Robot fingers here have no motor in their last joint. A link from the segment two places back makes it follow.

Requirements:
- Connect two hardened pins, 2 mm in diameter, 28.06 mm apart. Both are fixed in the finger's segments, and the link must turn freely on each.
- Run in a slot 1.5 mm wide, in a straight line between the pins.
- Carry a pull of up to 220 N, when the shut fingertip is blocked and the motor gives its peak torque. A knock on the nail's side pushes, with about 115 N.
- Add as little play as possible: slack at a pin shows up four to six times as large at the finger's pulp.
- Dry rooms, no upkeep.
- 120 a year.

Since the heavy load pulls, the link can be thin. A strip 1 mm thick and 2.6 wide buckles at about 500 N over this length, far above the push of a knock. I take 1 mm hard-rolled 301 sheet, which leaves 0.25 mm on each side in the slot.

The eyes are the weakest place. They are 3.7 mm across round a 2.03 mm hole, so 1.67 mm² carries 220 N: about 130 MPa, little for this steel. The bar between them is 2.6 mm wide and sees 85 MPa.

Laser cutting suits a flat outline at this number, but a cut hole is too rough and tapered for a joint without play. Both holes are therefore reamed, 0.03 mm over the pin. Tumbling takes off the burrs that would scrape the slot. Stainless steel needs no coating, which would upset that fit.

CAD program (CadQuery, mm):

```python
"""Middle link."""

import math
import cadquery as cq

PIN_D = 2
RUN = 0.03
MID_L = 31
NEAR_PIN, END_PIN = (4.8, -3), (4.4, 70)  # the end joint bends late, so that the open finger meets things with its pulp
LINK_T = 1
LINK_W = 2.6
LINK_EYE_WALL = 0.85


def polar(radius, angle):
    return cq.Vector(radius * math.cos(math.radians(angle)), radius * math.sin(math.radians(angle)))


DIP = cq.Vector(MID_L, 0)
MID_LINK_L = (DIP + polar(*END_PIN) - polar(*NEAR_PIN)).Length

pins = [(0, 0), (MID_LINK_L, 0)]
eyes = (
    cq.Workplane("XY")
    .pushPoints(pins)
    .circle(PIN_D / 2 + LINK_EYE_WALL)
    .extrude(LINK_T / 2, both=True)
)
bar = (
    cq.Workplane("XY")
    .box(MID_LINK_L, LINK_W, LINK_T, centered=(False, True, True))
    .union(eyes)
    .faces(">Z")
    .workplane(origin=(0, 0, 0))
    .pushPoints(pins)
    .hole(PIN_D + RUN)
)

result = bar
```
